Three oak fields, each 19 mm thick with the grain across, make up one cupboard door. They need two upright members behind them to hold them in one plane while each swells 0.75% either way in height. This is that member: 600 a year.

Heights are in mm from the floor. The fields run from 74 to 392, 394 to 722 and 724 to 840. Hinges sit on the outer two at 160 and 775, and the distance between them should change by less than 1.5. The seams may not close.

When the door is shut, a bottom board reaches up to 103 and a rail's lip comes down to 808. Shelves start 27 behind the fields' backs. Across the door, the space from 43 to 100 in from the edge is free. Someone leaning on the open door puts 107 N sideways through each member.

Oak with upright grain hardly changes in length, so it can hold the heights that the fields must keep. I plane a strip to 40 x 18 and cut it to 688, from 115 to 803. That clears the bottom board by 12 and the rail's lip by 5.

Screws with large washers go through 4 mm round holes at 300, 558, 750 and 785, and through 10 mm slots at 135, 365, 430 and 686. The lower field is thus fast at 300 and the middle one at its centre. The upper field is short, so two round holes 35 apart do no harm.

The hinges then move (140 + 25) x 0.75% = 1.2 apart. The lower seam closes by 1.9 of its 2.0.

If the batten alone spanned the 385 between the outer fields' screws, 107 N would stress it to 107 x 385 / 2 / 4,795 = 4.3 MPa.

The part in FreeCAD (millimetres):

```python
"""Oak batten."""

import FreeCAD as App
import Part
from FreeCAD import Vector

WINDOW_Z, WINDOW_H = 393, 330
CLEAR = 4
BATTEN_W, BATTEN_T, BATTEN_Z, SLOT = 40, 18, (115, 803), 10  # oak battens of the centre door
WINDOW_MID = WINDOW_Z + WINDOW_H / 2
FIXED_Z, SLOT_Z = (300, WINDOW_MID, 750, 785), (135, 365, 430, 686)  # the lower and middle fields are fast at one height and slide elsewhere; the short upper one is fast at two


def slot(z):
    r = CLEAR / 2
    top, bottom = z + SLOT / 2, z - SLOT / 2
    a, b = Vector(r, 0, top - r), Vector(-r, 0, top - r)
    c, d = Vector(-r, 0, bottom + r), Vector(r, 0, bottom + r)
    wire = Part.Wire([
        Part.Arc(a, Vector(0, 0, top), b).toShape(),
        Part.LineSegment(b, c).toShape(),
        Part.Arc(c, Vector(0, 0, bottom), d).toShape(),
        Part.LineSegment(d, a).toShape(),
    ])
    return Part.Face(wire).extrude(Vector(0, BATTEN_T, 0))


batten = Part.makeBox(BATTEN_W, BATTEN_T, BATTEN_Z[1] - BATTEN_Z[0], Vector(-BATTEN_W / 2, 0, BATTEN_Z[0]))
holes = [Part.makeCylinder(CLEAR / 2, BATTEN_T, Vector(0, 0, z), Vector(0, 1, 0)) for z in FIXED_Z]
slots = [slot(z) for z in SLOT_Z]
batten = batten.cut(holes + slots)

result = batten
Part.show(result)
```
